This part separates drive air from acid in an air-driven pump and moves the liquid. Distances run outwards from the end face of the rod at mid-stroke.
- The 32 mm rod has an M24 x 1.5 thread for a 22 mm stud, and moves 8 mm each way.
- Liquid lies outside, in a 146 mm bore; air of up to 5 bar lies inside. Displace at least 0.17 L in 16 mm.
- The bore's end face, at 52 mm, has a ring groove 169.9 mm outside, 2.4 mm wide and 3.3 mm deep. Seal the liquid there.
- A fixed head has its floor at 57 mm, a 132 mm step from 51.5 mm and a 105 mm core from 36 mm. Seal the air on the floor.
- A stem with an M5 stud, 12 mm long, seats at 14 mm; a 16 mm canister surrounds it.
- Hot acids, 5 to 100 °C; no metal, no wetted rubber.
- 600 a year.

Hot acid and constant flexing point to PTFE, which has to be cut from solid. The outside is turned and grooved first, while the blank is stiff; then it is bored and grooved inside.

Folds of 144 by 112 mm have a mean area of 12,870 mm². Less the rod, that gives 0.193 L in 16 mm. The seven folds have thirteen leaves to share the 8 mm, so a gap between two leaves closes by 1.23 mm, and the 1.5 mm outer gaps stay open. Leaves are 1.3 mm and webs 2 mm, with rounded roots.

The piston is 12 mm thick, with a 60 mm crown to stiffen it over the rod. The crown has a 17.5 mm recess for the canister and two holes for a pin spanner. At the mouth, a 2.5 mm tongue squeezes into the 2.4 mm groove and seals on its flanks. Behind it, a groove takes a 152 x 4 mm O-ring against the head. I expect the fold roots to yield locally at full air, so life must be tested.

The model, in build123d:

```python
"""Bellows."""

from collections import namedtuple
from math import copysign
from build123d import *

Thread = namedtuple("Thread", "d pitch")
M5 = Thread(5, 0.8)
M24 = Thread(24, 1.5)
PLAY, EDGE = 0.3, 0.5
TONGUE_W = 2.5
TONGUE_H = 3
TONGUE_EDGE = 0.3
WALL_X = 21
NECK_W = 4.5
FLOOR_X = 86
STROKE = 16
RIM_T, PISTON_T, CROWN_D, CROWN_Z, CROWN_R = 9.7, 12, 60, 25, 4  # the crown stiffens the piston over the rod
SPANNER_D, SPANNER_DEPTH, SPANNER_CIRCLE = 8, 10, 42  # two holes in the crown for a pin spanner
BELLOWS_OD, BELLOWS_ID, FLANGE_D = 144, 112, 170
FOLDS, LEAF, WEB = 7, 1.3, 2
GAP, INNER_GAP, INNER_R = 1.5, 2.2, 0.5  # outer gaps have full-round roots; a gap closes by 1.2 at most
RING_ID, RING_CORD, RING_W, RING_H = 152, 4, 5.4, 2.6  # this O-ring seals the air and keeps the flange on its seat
HUB_L, RECESS_D, RECESS_Z = 22, 17.5, 14  # the canister dips into the piston
FOLD, PISTON_X, INNER_Z = 2 * LEAF + GAP + INNER_GAP, WALL_X + STROKE / 2, RIM_T + GAP + LEAF
FOLDS_Z, BELLOWS_L = RIM_T + (FOLDS - 1) * FOLD + GAP, FLOOR_X - PLAY - PISTON_X
FLANGE_Z, RING_R = FOLDS_Z + TONGUE_H, RING_ID / 2 + RING_CORD
STEM_STUD = 12
DOWN = (Align.CENTER, Align.CENTER, Align.MAX)
OVER = Rot(0, 180, 0)


def core(thread):
    """The tap drill."""
    return round(thread.d - thread.pitch, 1)


def relief(thread):
    """Width and depth of the groove in which an outside thread ends."""
    return min(round(2 * thread.pitch), NECK_W), round(0.8 * thread.pitch, 1)


def depths(thread, length):
    """How deep a hole is tapped and drilled for a stud of that length."""
    spare = round(1.5 * thread.pitch + 0.1, 1)
    return length + spare, length + 2 * spare


def stud(thread, tip, shoulder=0):
    """Outline (radius, z) of an outside thread, from its chamfered tip to its relief."""
    (width, depth), r, way = relief(thread), thread.d / 2, 1 if shoulder > tip else -1
    neck = shoulder - way * width
    return [(r - depth, tip), (r, tip + way * depth), (r, neck), (r - depth, neck), (r - depth, shoulder)]


def drum(d, z0, z1, edge=EDGE):
    """Outline of a cylinder whose edge at z1 is broken."""
    return [(d / 2, z0), (d / 2, z1 - copysign(edge, z1 - z0)), (d / 2 - edge, z1)]


def section(outline, bore=0):
    """The half section between an outline and a bore, to be revolved."""
    with BuildSketch(Plane.XZ) as sketch:
        Polygon((bore / 2, outline[0][1]), *outline, (bore / 2, outline[-1][1]), align=None)
    return sketch.sketch


def tongue(d):
    """Outline of a ring-shaped tongue of outside diameter d."""
    r1, r0, top = d / 2, d / 2 - TONGUE_W, TONGUE_H - TONGUE_EDGE
    return [(r1, 0), (r1, top), (r1 - TONGUE_EDGE, TONGUE_H), (r0 + TONGUE_EDGE, TONGUE_H), (r0, top), (r0, 0)]


def hoop(outline):
    with BuildPart() as part:
        with BuildSketch(Plane.XZ):
            Polygon(*outline, align=None)
        revolve()
    return part.part


def drill(d, depth):
    Cylinder(d / 2, depth, align=DOWN, mode=Mode.SUBTRACT)


def tap(thread, length):
    tapped, drilled = depths(thread, length)
    drill(core(thread), drilled)
    drill(thread.d, tapped)


BELLOWS = [*stud(M24, -HUB_L), (BELLOWS_OD / 2, 0), (BELLOWS_OD / 2, FLANGE_Z), *drum(FLANGE_D, FLANGE_Z, BELLOWS_L)]
MOUTH_Z = FOLDS_Z + LEAF + INNER_GAP / 2
BELLOWS_ROOM = [(RECESS_D / 2, RECESS_Z), (RECESS_D / 2, CROWN_Z), (CROWN_D / 2, CROWN_Z), (CROWN_D / 2, PISTON_T), (BELLOWS_ID / 2, PISTON_T),
                (BELLOWS_ID / 2, MOUTH_Z), (BELLOWS_OD / 2 - WEB, MOUTH_Z), (BELLOWS_OD / 2 - WEB, BELLOWS_L)]
SPANNER_HOLES = [Pos(0, 0, CROWN_Z) * p for p in PolarLocations(SPANNER_CIRCLE / 2, 2)]

with BuildPart() as bellows:
    revolve(section(BELLOWS))
    revolve(section(BELLOWS_ROOM), mode=Mode.SUBTRACT)
    fillet(bellows.edges().filter_by(GeomType.CIRCLE).group_by(Axis.Z).group(PISTON_T).sort_by(SortBy.RADIUS)[0], CROWN_R)
    with BuildSketch(Plane.XZ):
        with Locations(*((BELLOWS_ID / 2 + WEB, RIM_T + k * FOLD) for k in range(FOLDS))):
            SlotOverall((BELLOWS_OD - BELLOWS_ID) / 2, GAP, align=Align.MIN)
        with Locations(*((BELLOWS_ID / 2 - WEB, INNER_Z + k * FOLD) for k in range(FOLDS))):
            RectangleRounded((BELLOWS_OD - BELLOWS_ID) / 2, INNER_GAP, INNER_R, align=Align.MIN)
        with Locations((RING_R, BELLOWS_L)):
            Rectangle(RING_W, RING_H, align=Align.MAX)
    revolve(mode=Mode.SUBTRACT)
    with Locations(Pos(0, 0, FLANGE_Z) * OVER):  # gripped by its tongue, neither bellows can turn, so the rod stays screwed on
        add(hoop(tongue(FLANGE_D)))
    with Locations((0, 0, RECESS_Z)):
        tap(M5, STEM_STUD)
    with Locations(*SPANNER_HOLES):
        drill(SPANNER_D, SPANNER_DEPTH)

result = bellows.part
```
